A 56 kg drone stands on two runners, one under each pair of legs, and may set down with its whole weight of 550 N on the end of one. Measured from the runner's middle, the legs' fittings sit at ±120 mm, reach 16 mm further out, and have cross bores of 22.3 mm; a foam foot 105 mm long with a 22 mm bore goes on each end, and the feet's centres must be at least 300 mm from the middle so that the drone doesn't tip. It lands on wet and rough ground, and 1,000 runners are needed a year.

The bores set the outside at 22 mm, with 0.15 mm all round for glue. What is left to choose is wall, length and alloy.

Feet 105 mm long with their centres just beyond 300 mm make the runner 710 mm long: the centres lie at 302.5 mm.

In the worst landing the load acts at the very tip, 355 - 136 = 219 mm outside the leg's fitting, so the tube bends with 550 N x 0.219 m = 120 N m. A wall of 1 mm has a section modulus of 331 mm³, which gives 364 MPa. 6061-T6 would yield at about 276 MPa, but 7075-T6 holds to about 500, so the stronger alloy lets me keep the thin wall.

The tube has no holes, which would weaken it at the fittings. It is sawn to length and anodised against wet ground.

The part in build123d (millimetres):

```python
"""Skid."""

from build123d import *

CUT = Mode.SUBTRACT
PITCH = {3: 0.5, 4: 0.7, 5: 0.8, 6: 1, 10: 1, 30: 1.5}
SKID_D = 22
TUBE_WALL = 1
SKID_L = 710


def span(width, middle=0):
    return (middle - width / 2, middle + width / 2)


def rod(at, along, d, length, mode=Mode.ADD):
    with Locations(Plane(at, z_dir=along)):
        Cylinder(d / 2, length, align=(Align.CENTER, Align.CENTER, Align.MIN), mode=mode)


def drill(holes):
    for h in holes:
        rod(h.at, h.along, h.d - PITCH[h.d] if h.thread else h.d, h.depth, CUT)
        if h.thread:
            rod(h.at, h.along, h.d, h.thread, CUT)


def tube(d, wall, start, end, holes=(), plane=Plane.YZ):
    with BuildPart() as length:
        with BuildSketch(plane.offset(start)):
            Circle(d / 2)
            Circle(d / 2 - wall, mode=CUT)
        extrude(amount=end - start)
        drill(holes)
    return length.part


result = tube(SKID_D, TUBE_WALL, *span(SKID_L))
```
